- Keeps splashes out of the driver compartment on the leg of a wheel fork, IP54, between a flat leg and a screwed cover.
- Datum: the wheel's axle, x across the leg, y up.
- Cover's edge: straight sides at x = ±26.5 from y = 20 to 78, tapering below to a 15 mm radius about the axle.
- Compartment inside the cover: x = ±13 from y = −13 to 76, with a 13 mm radius at the foot, widened to ±24.5 between y = 24 and 60.
- Four M3 screws at x = ±18.5, y = 19 and 65. Round each, a stop of 5.6 mm diameter on the cover touches the leg and holds the cover 0.8 mm off it.
- The leg is flat along the cover's edge, save at the foot, where the axle's slot, 8.5 mm wide, crosses it. An NBR plug bonded into the slot fills it flush with the leg from y = −10 to −15.
- Grease, mop water, road dust; opened for service.
- 400 a year.

The stops fix the gap at 0.8 mm whatever the screws' torque. Sheet of 1 mm is therefore squeezed by 20 %, enough to seal a flat machined face without bulging far. Across the axle's slot the lip bears on the rubber plug, which yields too, so the squeeze is less there. The plug is 7 mm deep: if both yield alike, 0.2 mm over 8 mm of rubber is only 2.5 %. The bond at the plug's sides stiffens it, but not surely enough for IP54. The plug must therefore be of hard plastic instead of NBR; the lip then has its 20 % there too. Without the plug the slot would be an open leak, so it must be bonded in flush before the cover goes on. NBR stands the grease from the wheel.

The outline follows the cover's edge and the opening follows its compartment. That gives a lip 2 mm wide at the foot, sides and top, and broad areas at the four screws. The holes are 6.4 mm, so the stops pass with 0.4 mm all round and the squeezed rubber has somewhere to go. Between hole and opening 1.8 mm remains, the narrowest place.

One flat piece, cut from sheet in a single stroke, has no joints to leak. The stops also locate it, so it needs no adhesive. Nothing holds it to the cover, though: at service it may cling to the leg or drop, so it is taken off by hand.

The part in FreeCAD (millimetres):

```python
"""Cover gasket."""

import math
import FreeCAD as App
import Part
from FreeCAD import Vector


def both_sides(half):
    return [*half, *((-p[0], *p[1:]) for p in reversed(half))]


def tapered(half, top, knee, tip, corner, blend):
    """Straight sides that taper from the knee to a round tip about the axle."""
    lean = math.atan2(half, knee) - math.asin(tip / math.hypot(half, knee))
    return both_sides([(tip * math.cos(lean), -tip * math.sin(lean)), (half, knee, blend), (half, top, corner)])


GASKET_T = 1
COVER_HALF = 26.5
COVER_TOP = 78
COVER_KNEE = 20
COVER_TIP = 15
COVER_STOP_R = 2.8
COVER = tapered(COVER_HALF, COVER_TOP, COVER_KNEE, COVER_TIP, 1, 10)
COVER_SCREWS = [(y, z) for z in (19, 65) for y in (-18.5, 18.5)]
ROOM_TIP = 13
COVER_ROOM = both_sides([(13, 0), (13, 24, 3), (24.5, 24, 3.2), (24.5, 60, 3.2), (13, 60, 3), (13, 76, 3.2)])


def outline(points, tip):
    """Face with rounded corners (x, y, radius), closed by a round tip from the last point to the first."""
    first, last = Vector(*points[0]), Vector(*points[-1])
    edges = []
    start = first
    for k in range(1, len(points) - 1):
        x, y, radius = points[k]
        here = Vector(x, y, 0)
        back = (Vector(*points[k - 1][:2]) - here).normalize()
        on = (Vector(*points[k + 1][:2]) - here).normalize()
        half = back.getAngle(on) / 2
        reach = radius / math.tan(half)
        middle = here + (back + on).normalize() * (radius * (1 / math.sin(half) - 1))
        arc_start, arc_end = here + back * reach, here + on * reach
        edges.append(Part.LineSegment(start, arc_start).toShape())
        edges.append(Part.Arc(arc_start, middle, arc_end).toShape())
        start = arc_end
    edges.append(Part.LineSegment(start, last).toShape())
    edges.append(Part.Arc(last, Vector(0, -tip, 0), first).toShape())
    return Part.Face(Part.Wire(edges))


def prism(points, tip, height):
    return outline(points, tip).extrude(Vector(0, 0, height))


part = prism(COVER, COVER_TIP, GASKET_T)
part = part.cut(prism(COVER_ROOM, ROOM_TIP, GASKET_T))
for y, z in COVER_SCREWS:
    part = part.cut(Part.makeCylinder((2 * COVER_STOP_R + 0.8) / 2, GASKET_T, Vector(y, z, 0)))

result = part
Part.show(result)
```
